A conveyor's gearmotor drives a roller above it by chain. As the chain wears it goes slack, and lowering the motor tightens it again. Design the packing under the motor's feet that makes this possible: 3 mm in all, in steps no coarser than 2 mm.

The motor's sole is 150 mm wide and 130 mm long. Four M8 screws hold it down, 60 mm either side of the middle across its width and 90 mm apart along its length, centred on that length. Below it is a flat steel plate. Packing goes under both 130 mm edges of the sole, and there is free access from both sides.

A fitter must be able to take a layer out with the screws loosened but still in, and the motor in place. The packing is only clamped. It lives in wood dust. We need 160 pieces a year, which is four to a machine.

Four pieces make two layers under two edges, so each is 1.52 mm thick, and taking out both layers lowers the motor by 3 mm. DC01 sheet is even in thickness and, under clamping load alone, strong enough. The pieces are laser-cut, tumbled and zinc plated against rust.

Each is a strip of 30 x 130 mm, as long as the sole. With the screws on its centreline, its outer edge lies flush with the sole's edge.

Two slots, 9 mm wide and 90 mm apart, run from the inner edge to the screws. The strip therefore draws straight out sideways past the loosened screws. Behind the slots, 10.5 mm of steel holds the strip together. The corners are rounded to 3 mm.

The model, in CadQuery:

```python
"""Motor shim."""

import cadquery as cq

guard_t = 1.52
drive_y = 2880
drive_feet = (60, (45, 135))
shim_size = (30, 130)
motor_plate_y = drive_y - sum(drive_feet[1]) / 2
CLEAR = {4: 4.5, 5: 5.5, 6: 6.6, 8: 9, 10: 11, 12: 13.5}


def make_motor_shim():
    """Its slots open toward -x, so it draws out from under the loosened screws."""
    slots = (
        cq.Workplane("XY")
        .pushPoints([(-shim_size[0] / 2, drive_y - y - motor_plate_y) for y in drive_feet[1]])
        .slot2D(shim_size[0] + CLEAR[8], CLEAR[8])
        .extrude(guard_t)
    )
    return (
        cq.Workplane("XY")
        .rect(*shim_size)
        .extrude(guard_t)
        .edges("|Z")
        .fillet(3)
        .cut(slots)
    )


result = make_motor_shim()
```
